The long upper beams of a 3D printer's frame span 1864 mm and carry a moving gantry, so front and rear each need a prop at half length, 80 a year in all. It stands between two equal beams 1534 mm apart, each with a T-slot of 8.2 mm mouth 15 mm behind the frame's outer face, and two key holes 30 mm apart that lead through the beam to that slot. At the front, a strike plate lies on the prop's inner face, 766 mm above the lower beam, must have its front 30 mm behind the frame's outer face, and is pulled by two 30 N door magnets; at the rear, a control cabinet of about 25 kg hangs on M5 screws in two rows 30 mm apart, 475 and 1125 mm up.

This post ties the upper beam to the lower one at half length. The two beams are equal, so they share a load that stands over the post, and the upper one sags about half as much there as it would alone.

I use slotted 30 x 60 profile in 6063-T6, sawn to 1534 mm and anodised black. The 30 mm side runs front to back, which puts the strike exactly where the door magnets meet it. The 60 mm side has two slots 30 mm apart, and these take the cabinet's two rows of screws.

Both cores are tapped M8 at each end, 24 mm deep. The screws' heads slide into the beams' slots and are tightened through the key holes, so no bracket stands in the door openings. Two screws side by side also keep the post from turning. The openings left beside it are (1864 - 60) / 2 = 902 mm wide.

The part in FreeCAD (millimetres):

```python
"""Middle post."""

import FreeCAD as App
import Part
from FreeCAD import Vector

# 30 mm slotted profile
grid = 30
mouth, lip, wide, knee, floor = 8.2, 2.2, 16.5, 5.2, 9
core, tap, web = 6.8, 8, 2.2
BOTH = (-1, 1)


def cells(count):
    return [(k - (count - 1) / 2) * grid for k in range(count)]


BASE_Z, TOP_Z = 90, 1744  # underside of the base, top of the upper beams
POST = 2 * grid
FLOOR_Z, LINTEL_Z = BASE_Z + POST, TOP_Z - POST
TWO_CORES = [(x, 0) for x in cells(2)]

nx = 2
ny = 1
length = LINTEL_Z - FLOOR_Z


def rounds(d, z0, z1, points):
    """Cylinders from z0 to z1."""
    return [Part.makeCylinder(d / 2, abs(z1 - z0), Vector(x, y, min(z0, z1))) for x, y in points]


def prism(points):
    """A prism through corners (x, y), as long as the post."""
    corners = [Vector(x, y, 0) for x, y in points]
    return Part.Face(Part.makePolygon(corners + corners[:1])).extrude(Vector(0, 0, length))


def slot_corners():
    """A T-slot as (across, depth under the face)."""
    half = [(mouth / 2, -1), (mouth / 2, lip), (wide / 2, lip), (wide / 2, knee), (wide / 2 - floor + knee, floor)]
    return half + [(-a, d) for a, d in half[::-1]]


def profile(nx, ny):
    """A slotted profile of nx by ny cells, with a core hole in each cell and hollows between them."""
    w, h = nx * grid / 2, ny * grid / 2
    body = Part.makeBox(2 * w, 2 * h, length, Vector(-w, -h, 0))
    body = body.makeFillet(lip, [e for e in body.Edges if abs(e.Length - length) < 1e-5])

    cuts = []
    for side in BOTH:
        cuts += [prism([(x + a, side * (h - d)) for a, d in slot_corners()]) for x in cells(nx)]
        cuts += [prism([(side * (w - d), y + a) for a, d in slot_corners()]) for y in cells(ny)]

    neck, room, bend = grid / 2 - wide / 2 - web, floor, knee + 0.45 * web
    arm = [
        (room, h - bend - room + neck),
        (neck, h - bend),
        (neck, h - web),
        (-neck, h - web),
        (-neck, h - bend),
        (-room, h - bend - room + neck),
    ]
    hollow = arm + [(-a, -b) for a, b in arm]
    cuts += [prism([(x + a, b) for a, b in hollow]) for x in cells(nx - 1)]

    cuts += rounds(core, 0, length, [(x, y) for x in cells(nx) for y in cells(ny)])
    return body.cut(cuts)


bar = profile(nx, ny)
for z0, z1 in ((0, 3 * tap), (length, length - 3 * tap)):
    bar = bar.cut(rounds(tap, z0, z1, TWO_CORES))

result = bar
Part.show(result)
```
